On a robot's forearm, a 42 mm cable conduit leaves its last clamp in a free loop to the wrist. This part holds that clamp so that the loop bows away from the arm and not down into the gripper. The arm offers a flat round pad, 60 mm across, with two M6 threads 36 apart, set across the conduit's run. From the middle of those threads, the clamp's seat must lie 83 mm along the run and 36 off the pad's face, tilted 30° away from the arm. The clamp stands on a foot 82 x 16 and is held by two M6 screws 66 apart. Allow 100 N of pull from the moving conduit, and 300 pieces a year.

One bend gives both the tilt and the offset, so this is a single laser-cut plate of S235, 6 mm thick, folded 30° with a 6 mm inside radius. The fold starts 30 mm from the arm's screws, which keeps their holes and heads on flat metal.

The foot is 56 wide, enough for two 6.6 mm holes 36 apart. Toward the clamp the plate widens to 84, so the clamp's 82 mm foot is fully supported; the step has rounded corners.

The clamp's screws go into M6 threads tapped in the plate. Six millimetres gives them six full turns, and no nuts have to be held behind, where the arm is in the way.

A pull of 100 N at 83 mm makes 8.3 N·m, about 32 MPa across the plate at its screw holes. Black paint protects it.

The model, in FreeCAD:

```python
"""Canted bracket. The arm's pad is at z = 0, with z away from the arm and x along the conduit's run toward the wrist.
The middle of the arm's two screws is at x = -88; the origin is the clamp's middle before the bend is put in, whose arc makes the flat blank some 4 mm longer."""

import math
import FreeCAD as App
import Part
from FreeCAD import Vector


def grid(us, vs):
    return [(u, v) for u in us for v in vs]


CLEAR = {3: 3.4, 4: 4.5, 5: 5.5, 6: 6.6, 8: 9, 10: 11, 12: 13.5, 16: 18, 20: 22}
CLAMP_SCREWS = grid([0], (-33, 33))
BRACKET_T, BRACKET_HOLES = 6, grid([-88], (-18, 18))
BRACKET_OUTLINE = [(-102, -28, 5), (-34, -28, 8), (-20, -42, 5), (20, -42, 5), (20, 42, 5), (-20, 42, 5), (-34, 28, 8), (-102, 28, 5)]
CANT = 30
CANT_AT = -58
CANT_AXIS = Vector(CANT_AT, 0, 2 * BRACKET_T), Vector(0, -1, 0)


def outline(points):
    """A polygon (u, v, radius) with its corners rounded."""
    arcs = []
    for k, (u, v, r) in enumerate(points):
        here = Vector(u, v, 0)
        back, on = ((Vector(p[0], p[1], 0) - here).normalize() for p in (points[k - 1], points[(k + 1) % len(points)]))
        half = back.getAngle(on) / 2
        inward = (back + on).normalize()
        reach = r / math.tan(half)
        arcs.append((here + back * reach, here + inward * (r / math.sin(half) - r), here + on * reach))
    edges = []
    for a, b in zip(arcs, arcs[1:] + arcs[:1]):
        edges.append(Part.Arc(*a).toShape())
        edges.append(Part.LineSegment(a[2], b[0]).toShape())
    return Part.Wire(edges)


def cylinders(places, d, a, b):
    return [Part.makeCylinder(d / 2, b - a, Vector(u, v, a)) for u, v in places]


def make_conduit_bracket():
    bracket = Part.Face(outline(BRACKET_OUTLINE)).extrude(Vector(0, 0, BRACKET_T))
    holes = cylinders(BRACKET_HOLES, CLEAR[6], -1, BRACKET_T + 1)
    holes += cylinders(CLAMP_SCREWS, 6, -1, BRACKET_T + 1)
    return bracket.cut(holes)


flat = make_conduit_bracket()
clamp_side = Part.makeBox(100, 100, 3 * BRACKET_T, Vector(CANT_AT, -50, -BRACKET_T))
pad = flat.cut(clamp_side)
bend = max(pad.Faces, key=lambda f: f.CenterOfMass.x).revolve(*CANT_AXIS, CANT)
canted = flat.common(clamp_side).rotated(*CANT_AXIS, CANT)

result = pad.fuse([bend, canted]).removeSplitter()
Part.show(result)
```
